On each side of a therapy machine a fixed cam plate must stand clear of the housing, round a turning shaft. This part carries it. Datum: the end face of a bearing barrel; z outward, y up.

- Barrel: 50 mm diameter, 28 mm bore, three M4 threads 12.5 mm deep on 41 mm, at 30°, 150° and 270°.
- Turning parts inside: a 20 mm quill up to z −1, a circlip 16.2 mm across up to z 0, a 16 mm sleeve from z 0 to 30.
- Cam: seats flat at z 29, with M4 screws at (±13.75, −10). A rope under up to 155 N of tension turns about half round it at z 32, so the cam is pulled with up to 310 N.
- A later attachment needs an M3 thread at (0, 20.5) in the same face.
- A lifting plate (z 1.5 to 3.5) and the housing (z 8 to 11) surround the part with 52 mm holes. The plate may rest on it with 50 N.
- 800 a year.

Everything here is round about one axis, so the part is turned from 6061 aluminium, then drilled and tapped.

A 27.97 mm pilot, 2 mm long, centres it in the barrel. The neck is 50 mm, like the barrel, and clears the surrounding holes by 1 mm. Beyond them, from z 20 to 29, a 55 mm head gives the cam a wider seat.

Inside, a 22 mm recess runs to z 22 and clears the quill and the circlip. The last 7 mm closes to an 18 mm bore, 1 mm clear of the sleeve.

Three M4 screws pass through the full length into the barrel. They are countersunk, so the cam lies flat over them; 40 mm screws leave 11 mm in the thread. The cam's 310 N at 32 mm makes 10 N m at the joint, which the three screws spread over a 41 mm circle. The cam's M4 threads are 9.5 mm deep.

CAD program (OpenSCAD, mm):

```openscad
// Flange.

$fn = 96;
eps = 0.01;

LEAD_IN = 0.5;  // chamfer of seats, spigots and shaft ends
PITCH = [[3, 0.5], [4, 0.7], [5, 0.8], [6, 1.0]];
CLEAR = [[3, 3.4], [4, 4.5], [5, 5.5], [6, 6.6]];
// head of a DIN 965 M4 screw, and how far it lies under the face
CSK_D = 7.5;
CSK_LAND = 0.45;
CSK_SUNK = 0.1;
CSK_SINK = CSK_D + 2 * (CSK_LAND + CSK_SUNK);
SNOUT_D = 50;
LIP_D = 28;
FLANGE_D = 55;
FLANGE_T = 9;
NECK_LEN = 20;
FLANGE_PILOT = 2;
FLANGE_BORE = 18;
FLANGE_RECESS = [22, 22];  // diameter, z of its floor
FLANGE_PCD = 41;
FLANGE_THREAD = 9.5;
CAM_SCREW_AT = 17;
CAM_SCREW_DROOP = 36;

face = NECK_LEN + FLANGE_T;
pilot = LIP_D - 0.03;

module body() {
    rotate_extrude()
        polygon([
            [FLANGE_RECESS[0] / 2, -FLANGE_PILOT],
            [pilot / 2 - LEAD_IN, -FLANGE_PILOT],
            [pilot / 2, -FLANGE_PILOT + LEAD_IN],
            [pilot / 2, 0],
            [SNOUT_D / 2 - LEAD_IN, 0],
            [SNOUT_D / 2, LEAD_IN],
            [SNOUT_D / 2, NECK_LEN],
            [FLANGE_D / 2 - LEAD_IN, NECK_LEN],
            [FLANGE_D / 2, NECK_LEN + LEAD_IN],
            [FLANGE_D / 2, face - LEAD_IN],
            [FLANGE_D / 2 - LEAD_IN, face],
            [FLANGE_BORE / 2 + LEAD_IN, face],
            [FLANGE_BORE / 2, face - LEAD_IN],
            [FLANGE_BORE / 2, FLANGE_RECESS[1]],
            [FLANGE_RECESS[0] / 2, FLANGE_RECESS[1]]
        ]);
}

module bore(diameter, depth) {
    translate([0, 0, -depth])
        cylinder(d = diameter, h = depth + eps);
}

// A blind thread, with its core hole two pitches deeper.
module tapped(size, depth) {
    pitch = lookup(size, PITCH);
    bore(size, depth);
    bore(size - pitch, depth + 2 * pitch);
}

// A through hole with a 90 degree countersink.
module countersunk(diameter, sink) {
    bore(diameter, face + eps);
    translate([0, 0, -sink / 2])
        cylinder(r1 = 0, r2 = sink / 2 + eps, h = sink / 2 + eps);
}

difference() {
    body();
    translate([0, 0, face]) {
        for (a = [30, 150, 270])
            rotate([0, 0, a])
                translate([FLANGE_PCD / 2, 0, 0])
                    countersunk(lookup(4, CLEAR), CSK_SINK);
        for (side = [1, -1])
            translate([side * CAM_SCREW_AT * cos(CAM_SCREW_DROOP), -CAM_SCREW_AT * sin(CAM_SCREW_DROOP), 0])
                tapped(4, FLANGE_THREAD);
        translate([0, FLANGE_PCD / 2, 0])  // for the later attachment
            tapped(3, 6);
    }
}
```
